A forearm needs a rear cover over its wrist belts. Take the elbow axis as origin, u toward the arm's rear end, and depth rearward from the edge frame on which the cover's rim sits.

1. The arm's outline, which the frame follows 0.2 mm inside, is R38 about (128, 0) and R21.5 about (−260, 0), joined by tangents.
2. Five posts with M3 threads end at depth 10.5: (−140, 0), (−40, ±18.5), (146, ±19).
3. A belt pulley turns at the wrist, up to depth 9.3.
4. A 42 mm square motor at (110.4, 0) stands out through the cover to depth 68.5. It shifts 1.5 mm either way along u to tension its belt.
5. The motor's 3 mm cable comes out beside it, on the elbow side, with a plug 6 × 5 mm in section.
6. It is the last cover fitted to the forearm and comes off for service.
7. White, indoors, handling loads only. 100 a year.

Only the motor stands through this cover, and its sides are straight, so one undivided tray can be slipped on over its end. It is vacuum-formed from white ABS, which suits a shallow part 450 mm long at 100 a year, and the openings are routed.

The tray is 12 mm deep with a 1.5 mm wall. Its floor then rests on the five posts at 10.5 mm as the rim reaches the frame, and the turning pulley has 1.2 mm to spare. Five M3 clearance holes match the posts.

The motor's opening is 47 mm along the arm and 44 mm across it, so 1 mm is left even when the motor is shifted fully. On the elbow side it runs on into a notch 12 mm wide and 10 mm long, through which plug and cable pass without being unwired. The sides have 3° of draft, and the outer edge is rounded 4 mm.

The part in FreeCAD (millimetres):

```python
"""Fore back."""

import math
import FreeCAD as App
import Part
from FreeCAD import Vector


def both_sides(*points):
    return [(u, side * v) for u, v in points for side in (1, -1)]


FORE_LENGTH = 260
CLEARANCE = {2.5: 2.9, 3: 3.4, 4: 4.5, 5: 5.5, 8: 9}
DRAFT = 3
WALL = 1.5
SHELL_EDGE = 4
FRAME = 2
FRONT_DEPTH = 22
FORE_FRONT = -21
FORE_REAR = -57
FORE_SEAM = FORE_FRONT - FRONT_DEPTH
FORE_REAR_DEPTH = FORE_SEAM - FRAME - FORE_REAR
FORE_OUTLINE = [(-FORE_LENGTH, 0, 21.5), (128, 0, 38)]  # centre and radius of each end
FORE_REAR_SCREWS = [(-140, 0), *both_sides((-40, 18.5), (146, 19))]
PITCH_MOTOR_U = 110.4
PITCH_MOTOR_WINDOW, PITCH_LEAD_NOTCH = (47, 44), (10, 12)


def drilled(body, places, diameter, top, depth):
    for x, y in places:
        body = body.cut(Part.makeCylinder(diameter / 2, depth, Vector(x, y, top - depth)))
    return body


def wrap(circles, inset=0, z=0):
    """The wire of a band drawn anticlockwise round two circles (x, y, radius) that lie along x."""
    (xa, ya, ra), (xb, yb, rb) = circles
    turn = math.acos((ra - rb) / (xb - xa))
    ra, rb = ra - inset, rb - inset
    c, s = math.cos(turn), math.sin(turn)
    a_low, a_high = Vector(xa + ra * c, ya - ra * s, z), Vector(xa + ra * c, ya + ra * s, z)
    b_low, b_high = Vector(xb + rb * c, yb - rb * s, z), Vector(xb + rb * c, yb + rb * s, z)
    return Part.Wire([
        Part.LineSegment(a_low, b_low).toShape(),
        Part.Arc(b_low, Vector(xb + rb, yb, z), b_high).toShape(),
        Part.LineSegment(b_high, a_high).toShape(),
        Part.Arc(a_high, Vector(xa - ra, ya, z), a_low).toShape(),
    ])


def rounded_box(u, v, length, width, corner, height):
    box = Part.makeBox(length, width, height, Vector(u - length / 2, v - width / 2, 0))
    upright = [e for e in box.Edges if abs(e.Vertexes[0].Z - e.Vertexes[-1].Z) > height / 2]
    return box.makeFillet(corner, upright)


def tray_body(outline, depth, inset=0):
    """A drafted tray with a rounded edge; its rim lies on z = 0."""
    height = depth - inset
    lean = height * math.tan(math.radians(DRAFT))
    body = Part.makeLoft([wrap(outline, inset), wrap(outline, inset + lean, height)], True, True)
    rim = [e for e in body.Edges if e.CenterOfMass.z > height - 0.01]
    return body.makeFillet(SHELL_EDGE - inset, rim)


def fore_rear_openings(height):
    lead = PITCH_MOTOR_U - PITCH_MOTOR_WINDOW[0] / 2
    window = rounded_box(PITCH_MOTOR_U, 0, *PITCH_MOTOR_WINDOW, 3, height)
    notch = rounded_box(lead, 0, 2 * PITCH_LEAD_NOTCH[0], PITCH_LEAD_NOTCH[1], 4, height)
    return [window, notch]


piece = tray_body(FORE_OUTLINE, FORE_REAR_DEPTH)
piece = piece.cut(tray_body(FORE_OUTLINE, FORE_REAR_DEPTH, WALL))
for opening in fore_rear_openings(FORE_REAR_DEPTH):
    piece = piece.cut(opening)
piece = drilled(piece, FORE_REAR_SCREWS, CLEARANCE[3], FORE_REAR_DEPTH, WALL)

result = piece
Part.show(result)
```
